A hard thumb on a drone's button must not crush the small switch behind it. Design the fixed piece that backs the button's foam spring, 3 mm thick and 8.2 mm wide, at a gap of 2.7 mm and halts the button's flange, 11.6 mm wide, after 0.9 mm of horizontal travel. The flange's back leans 4° with the wall and lies 39.4 mm from the centre line at a height of 87.3 mm; two round posts, about 4.3 mm across, stand 14 mm apart, 34.9 mm from the centre line. A rib 1 mm thick runs from the middle of each post out to the wall. There is a socket to stand on at about 81 mm, an 8 mm wide tongue of a circuit board above at 89.7 mm, and a switch 4.5 mm wide that reaches down from that board to 86.4 mm and must stay clear. Yearly need: 20,000.

The push should go into the posts, which are fast to the body, and not into the switch. So the piece has two stiles with hollow seats that lie against the posts, and a 1.2 mm web between them that backs the foam.

The stiles reach 1.8 mm in front of the web. Of the 2.7 mm gap that leaves 0.9 mm, at which the flange lands on both stiles at once.

A notch of 5.2 x 3.5 mm in the web's upper edge makes room for the switch. The piece can rise 0.18 mm before it meets the board, and a notch 3.2 mm deep would leave less than 0.1 mm under the switch, so the piece would touch the switch first. At 3.5 mm about 0.35 mm is left, and still about 0.17 mm when the piece is up against the board. The web is 8.4 mm high, so it just fits between socket and board. It drops in from above, and the board then keeps it there without a screw.

I mould it in PC-ABS. Web, stiles and seats all draw in one direction, so a plain two-part mould does.

The model, in CadQuery:

```python
"""Button stop."""

from math import cos, radians, sin, tan
import cadquery as cq

DRAFT = 0.6
SMALL = 1.6
LARGE = 2
BOSS = {SMALL: 3.6, LARGE: 4.4}
WAIST_LOW = 68.5
WAIST_HALF = 40.7
WAIST_LEAN = 4
WAIST_WALL = 1.6
FLOOR_TOP = WAIST_LOW + WAIST_WALL
BUTTON_FLANGE, BUTTON_IDLE = (11.6, 10, 1), 0.25  # it travels idly before it meets the switch
TIP_GIVE = 0.45
PAD_ROOM, STOP_WEB, STOP_NOTCH, STOP_STILE = 2.7, (8.6, 8.4, 1.2), (5.2, 3.5), (2, 10.3)  # the button's stop
PORT_Z = 76.2
POST_AT = 34.9
POST_SIDE = 7
DOME_POST_TOP = 99.6
SWITCH_STROKE = 0.2
BUTTON_STROKE = BUTTON_IDLE + SWITCH_STROKE + TIP_GIVE
SERVICE_SOCKET = (7.6, 9, 6.4)


def slope(angle):
    return tan(radians(angle))


def pin(d, foot, tip, angle=DRAFT):
    """A drafted round boss or core pin: d across at z = tip, thicker toward z = foot."""
    height = tip - foot
    return cq.Solid.makeCone(d / 2 + height * slope(angle), d / 2, height, pnt=cq.Vector(0, 0, foot))


def front_face(z):
    """The leaning outside of the front waist wall, with its origin at height z."""
    lean = radians(WAIST_LEAN)
    return cq.Plane(
        origin=(0, -WAIST_HALF - (z - WAIST_LOW) * tan(lean), z),
        xDir=(1, 0, 0),
        normal=(0, -cos(lean), -sin(lean)),
    )


DOME_POSTS = [(x, y) for y in (-POST_AT, POST_AT) for x in (-POST_SIDE, POST_SIDE)]


def notched(size, notch):
    """The corners of a pad with a notch in its upper edge."""
    half = [(size[0] / 2, -size[1] / 2), (size[0] / 2, size[1] / 2), (notch[0] / 2, size[1] / 2), (notch[0] / 2, size[1] / 2 - notch[1])]
    return half + [(-x, y) for x, y in reversed(half)]


STOP_PLACE = cq.Location(front_face(PORT_Z)) * cq.Location(
    cq.Vector(0, SERVICE_SOCKET[1] / 2, -WAIST_WALL - BUTTON_FLANGE[2] - PAD_ROOM)
)


def make_button_stop():
    """Drops in behind the button and stands on the service socket. Its web backs the foam pad, and its stiles lead a hard push into the dome's posts.

    The origin is the middle of the web's lower front edge, 36.3 from the centre line and 81.1 high; y runs up along the leaning wall, and z toward the button."""
    wide, high, web = STOP_WEB
    stop = (
        cq.Workplane("XY", origin=(0, high / 2, -web))
        .polyline(notched(STOP_WEB, STOP_NOTCH))
        .close()
        .extrude(web)
        .edges("|Z")
        .fillet(0.5)
    )
    stiles = (
        cq.Workplane("XY", origin=(0, STOP_STILE[1] / 2, -web))
        .rarray(wide + STOP_STILE[0] - 0.1, 1, 2, 1)
        .rect(STOP_STILE[0] + 0.1, STOP_STILE[1])
        .extrude(web + PAD_ROOM - BUTTON_STROKE * cos(radians(WAIST_LEAN)))
    )
    stop = stop.union(stiles)
    post = pin(BOSS[SMALL] + 0.45, FLOOR_TOP, DOME_POST_TOP)
    for x, y in DOME_POSTS[:2]:
        place = STOP_PLACE.inverse * cq.Location(cq.Vector(x, y, 0))
        stop = stop.cut(cq.Workplane(obj=post.moved(place)))
    return stop


result = make_button_stop()
```
